Where a motor's power cable enters its outlet, water must be kept out between the cable's jacket and the outlet's threaded neck. This piece makes that seal. z = 0 is the neck's end face, z outward.

- Cable jacket: 7 mm, round, may carry grease.
- Neck: bore 7.4 mm, flat end face out to 10 mm.
- Round the seal sits a ring of plastic fingers, closed by a nut. Once tight, its inside is about 8.5 mm across up to z = 3, then narrows evenly to 6.5 mm at z = 4.7, where the fingertips bite into the jacket.
- The nut is tightened to 0.6 N m and pushes everything towards the neck.
- The outlet may reach 96 °C, and IP65 is required.

One per motor, 20,000 a year.

Two leaks need closing: along the jacket, and across the neck's end. A single rubber sleeve does both. NBR stands grease; 96 °C is near its limit for long use. It is pressed in a plain shut mould.

Its bore is 6.4 mm, so it is stretched 0.3 mm a side over the jacket and grips before the nut is touched. Outside it is 8.0 mm when free, and 7.2 mm at the tip of the coned end. Rubber keeps its volume: stretched over the jacket, the outside grows to 8.5 mm, the size of the ring of fingers. A sleeve that measured 8.5 mm free, and 7.7 mm at the tip, would grow to about 9 mm. It would hold 98 mm³ of rubber, and between jacket and fingers there is room for only about 70 mm³; the rest would be forced between the fingers and into their bite, and could keep them from closing. This one holds 72 mm³, which fills the room. On the jacket its end covers the neck's face from 7.4 to 8.5 mm, a sealing band 0.55 mm wide.

Free length is 4.15 mm. Tightening leaves 3.9 mm, so 0.25 mm is squeezed against the neck. The outer end is coned to follow the closing fingers. Once stretched, it is up to 0.15 mm a side larger than they are, so they press it on the jacket. It stops 0.8 mm before the fingertips, which keeps rubber out of their bite.

The part in FreeCAD (millimetres):

```python
"""Power sleeve, drawn free: z = 0 is its own inner end, so heights here are 0.25 more than those from the neck's face once it is tight."""

import FreeCAD as App
import Part
from FreeCAD import Vector

sleeve_r, sleeve_l, sleeve_grip, sleeve_squeeze = 4.25, 3.9, 0.3, 0.25  # tight on the jacket, and pressed on the neck's end
claw_l = 5.1
claw_bend_z = 3
claw_bite = 0.25
claw_land = 0.4
power_cable_d = 7


def section(corners):
    """Half a section through the axis, from corners (radius, z)."""
    points = [Vector(r, 0, z) for r, z in corners]
    return Part.Face(Part.makePolygon(points + points[:1]))


def finger_r(cable_d, z):
    """The inside of a claw's fingers, so far from the neck's end."""
    return sleeve_r - (sleeve_r - cable_d / 2 + claw_bite) * (z - claw_bend_z) / (claw_l - claw_land - claw_bend_z)


def free_r(cable_d, r):
    """The free radius of rubber that lies at r once the sleeve is stretched over the jacket; its volume stays the same."""
    return (r ** 2 - (cable_d / 2) ** 2 + (cable_d / 2 - sleeve_grip) ** 2) ** 0.5


cable_d = power_cable_d

bore_r = cable_d / 2 - sleeve_grip
part = section([(bore_r, 0), (free_r(cable_d, sleeve_r), 0), (free_r(cable_d, sleeve_r), sleeve_squeeze + claw_bend_z + 0.2),
                (free_r(cable_d, finger_r(cable_d, sleeve_l) + 0.15), sleeve_squeeze + sleeve_l), (bore_r, sleeve_squeeze + sleeve_l)]
               ).revolve(Vector(0, 0, 0), Vector(0, 0, 1), 360)

result = part
Part.show(result)
```
